Housing of a small servo motor: it encloses the wound core and joins the two end plates. Datum: mounting face, with the body behind it (negative).

- End plates meet it at -9 and -55, each with a 39.98 mm spigot 2 mm long.
- Wound core: 54 mm outside, 25.2 bore, iron from -17 to -45. Its end windings and insulators reach 5.6 mm further at each end.
- A 1 mm connection board lies behind the windings, to -51.6. Its 18 mm wide tongue must come out to 35.5 mm from the axis, toward +X (0°). Behind the board stand the tips of 24 coil pins, 0.8 mm square, and of a 1.5 mm earth pin, to -52.1.
- Four metal sleeves, 5.6 mm wide, run the full length at radius 30, at 32°, 148°, 212° and 328°.
- Four M3 screws at (±15.6, ±25.8) reach 1.7 mm into the rear face.
- M5 heads, 8.5 mm across, sit on a 70 mm circle behind the front plate.
- Neighbouring motors stand at 68 mm centres.
- Winding at 200 V; 45 W of heat.
- Yearly need: 50,000.

A housing moulded straight round the core insulates the winding, fills the air between its turns and needs no separate shell. I use mineral-filled BMC at about 1 W/m K, because trapped air or plain resin would hold the 45 W in. It is transfer-moulded with the core on a mandrel.

Moulding alone would not line up the end plates. Both faces and both 40 mm registers are therefore turned afterwards, true to the stator's bore. The registers are 2.2 mm deep, so the spigots never bottom.

The flats stand about 30 mm from the axis, which leaves 2.8 to 3 mm of resin over the iron. The corners are recessed for the M5 heads. Half a degree of draft narrows the body toward the front, where those heads sit. About 1.2 mm of resin covers the connection board under the rear register. Four blind holes, 4 mm deep, give the M3 tips room.

The model, in CadQuery:

```python
"""Stator body."""

import math
import cadquery as cq

BODY_SECTION = (30.1, 19.5, 21.4)
EDGE_R = 1  # along the flats
ROOT_R = 3  # in the corner recesses
LEAD_IN = 0.4  # chamfer at the mouths of the registers
MOULD_DRAFT = 0.5
REGISTER_D = 40  # H7 at both ends of the body
REGISTER_CLEAR = 0.2  # beyond each spigot's end
BODY_FRONT = -9
BODY_REAR = -55
M3_CLEAR = 3.4
TIE_R, TIE_ANGLES = 30, (32, 148, 212, 328)
TIE_SLEEVE_W = 5.6
COVER_SCREW_AT = (15.6, 25.8)
SCREW_TIP_ROOM = 4  # in the body, for the cover screws
FRONT_BOSS_END = -11
REAR_SPIGOT_END = -53
TEETH = 12
HALF_PITCH = 180 / TEETH
CORE_R, BORE_R = 27, 12.6
STACK_L = 28
STACK_FRONT = -17
STACK_REAR = STACK_FRONT - STACK_L
YOKE_X = 24
NECK_X = 14.3
SLOT_MOUTH = 2
WELD_NOTCH_R, WELD_NOTCH_DEPTH = 0.75, 0.4
WELD_NOTCH_X = CORE_R + WELD_NOTCH_R - WELD_NOTCH_DEPTH
LINER_T = 0.25
INNER_WALL_H = 3.5
WALL_H = 5.6
PIN_AT = (25.2, 3)
PIN_W = 0.8
PIN_PROUD = 1.5
COIL_X = (NECK_X + LINER_T, YOKE_X - LINER_T)
COIL_END = (INNER_WALL_H, WALL_H - 0.2)  # height of the end turns at the inner and the outer wall, clear of the board
RING_BOARD_RADII, RING_BOARD_T = (14.7, 26.9), 1
RING_BOARD_Z = STACK_REAR - WALL_H - RING_BOARD_T
PIN_TIPS = STACK_REAR - WALL_H - PIN_PROUD
TONGUE_END, TONGUE_W = 35.5, 18
EARTH_PIN_D = 2 * WELD_NOTCH_R
EARTH_PIN_L = 16


def level(z):
    return cq.Workplane("XY", origin=(0, 0, z))


def polar(r, degrees):
    return r * math.cos(math.radians(degrees)), r * math.sin(math.radians(degrees))


def slope(degrees):
    return math.tan(math.radians(degrees))


def four(x, y):
    return [(x, y), (-x, y), (-x, -y), (x, -y)]


def pair(x, y):
    return [(x, y), (x, -y)]


def turned_to(degrees, x, y=0):
    """The place of (x, y) after a turn about Z, turned with it."""
    return cq.Location((0, 0, 0), (0, 0, 1), degrees) * cq.Location((x, y, 0))


def over_corners(x):
    """Diameter over the corners of a polygon with a side for each tooth, its flats at x."""
    return 2 * x / math.cos(math.radians(HALF_PITCH))


COVER_HOLES = four(*COVER_SCREW_AT)
EARTH_PIN_AT = polar(WELD_NOTCH_X, HALF_PITCH)


def frame_section(section):
    """A square with recessed corners."""
    flat, half, root = section
    corner = [(flat, half), (root, root), (half, flat)]
    points = corner + [(-y, x) for x, y in corner] + [(-x, -y) for x, y in corner] + [(y, -x) for x, y in corner]
    inner = root + 1
    return (
        cq.Sketch()
        .polygon(points + points[:1])
        .vertices(">X or <X or >Y or <Y")
        .fillet(EDGE_R)
        .reset()
        .vertices(cq.selectors.BoxSelector((-inner, -inner, -1), (inner, inner, 1)))
        .fillet(ROOT_R)
        .reset()
    )


def ring_board():
    board = (
        level(RING_BOARD_Z)
        .circle(RING_BOARD_RADII[1])
        .extrude(RING_BOARD_T)
        .union(level(RING_BOARD_Z).center(TONGUE_END / 2, 0).rect(TONGUE_END, TONGUE_W).extrude(RING_BOARD_T))
        .edges("|Z")
        .fillet(1)
    )
    return (
        board
        .union(level(RING_BOARD_Z).circle(CORE_R).extrude(RING_BOARD_T))
        .cut(level(RING_BOARD_Z).circle(RING_BOARD_RADII[0]).extrude(RING_BOARD_T))
    )


def tie_sleeve_rooms(rear, front):
    """Round toward the outside; the hollow foot of each sleeve lies on the core."""
    return (
        level(rear)
        .pushPoints([turned_to(angle, CORE_R) for angle in TIE_ANGLES])
        .slot2D(2 * (TIE_R - CORE_R) + TIE_SLEEVE_W, TIE_SLEEVE_W)
        .extrude(front - rear)
        .cut(level(rear).circle(CORE_R).extrude(front - rear))
    )


def wound_core():
    """The room that the twelve wound teeth, their board and the tie sleeves take up in the resin."""
    rear, length = STACK_REAR - WALL_H, STACK_L + 2 * WALL_H
    # resin shuts each slot's mouth, down to the liners
    mouths = (
        level(rear)
        .polygon(TEETH, over_corners(NECK_X))
        .extrude(length)
        .intersect(
            level(rear)
            .polarArray((BORE_R + NECK_X) / 2, 0, 360, TEETH)
            .rect(4, SLOT_MOUTH)
            .extrude(length)
        )
    )
    notches = (
        level(rear)
        .polarArray(WELD_NOTCH_X, HALF_PITCH, 360, TEETH)
        .circle(WELD_NOTCH_R)
        .extrude(length)
    )
    end_turns = (
        level(STACK_FRONT + COIL_END[0])
        .polygon(TEETH, over_corners(COIL_X[0]))
        .workplane(offset=COIL_END[1] - COIL_END[0])
        .polygon(TEETH, over_corners(COIL_X[1]))
        .workplane(offset=WALL_H - COIL_END[1])
        .polygon(TEETH, over_corners(COIL_X[1]))
        .loft(ruled=True)
    )
    pins = (
        level(PIN_TIPS)
        .pushPoints([turned_to((2 * i + 1) * HALF_PITCH, x, y) for i in range(TEETH) for x, y in pair(*PIN_AT)])
        .rect(PIN_W, PIN_W)
        .extrude(PIN_PROUD)
    )
    earth_pin = level(PIN_TIPS).pushPoints([EARTH_PIN_AT]).circle(EARTH_PIN_D / 2 + 0.02).extrude(EARTH_PIN_L)
    return (
        level(rear)  # the resin in the gaps between turns, liners and walls is not drawn
        .circle(CORE_R)
        .extrude(length)
        .cut(notches)
        .cut(mouths)
        .cut(end_turns)
        .union(ring_board())
        .union(pins)
        .union(earth_pin)
        .union(tie_sleeve_rooms(BODY_REAR, BODY_FRONT))
    )


def body_blank():
    """The resin's outside with its bore, registers and screw holes."""
    front, rear = FRONT_BOSS_END - REGISTER_CLEAR, REAR_SPIGOT_END + REGISTER_CLEAR
    r = REGISTER_D / 2
    bore = [(BORE_R + abs(z - STACK_REAR) * slope(MOULD_DRAFT), z) for z in (front, STACK_REAR, rear)]
    bore_room = (
        cq.Workplane("XZ")
        .polyline([(0, BODY_FRONT), (r + LEAD_IN, BODY_FRONT), (r, BODY_FRONT - LEAD_IN), (r, front), *bore, (r, rear),
                   (r, BODY_REAR + LEAD_IN), (r + LEAD_IN, BODY_REAR), (0, BODY_REAR)])
        .close()
        .revolve(360, (0, 0, 0), (0, 1, 0))
    )
    # the core pins are M3_CLEAR across at their tips
    screw_holes = (
        level(BODY_REAR)
        .pushPoints(COVER_HOLES)
        .circle(M3_CLEAR / 2 + SCREW_TIP_ROOM * slope(MOULD_DRAFT))
        .extrude(SCREW_TIP_ROOM, taper=MOULD_DRAFT)
    )
    return (
        level(BODY_REAR)
        .placeSketch(frame_section(BODY_SECTION))
        .extrude(BODY_FRONT - BODY_REAR, taper=MOULD_DRAFT)
        .cut(bore_room)
        .cut(screw_holes)
    )


result = body_blank().cut(wound_core())
```
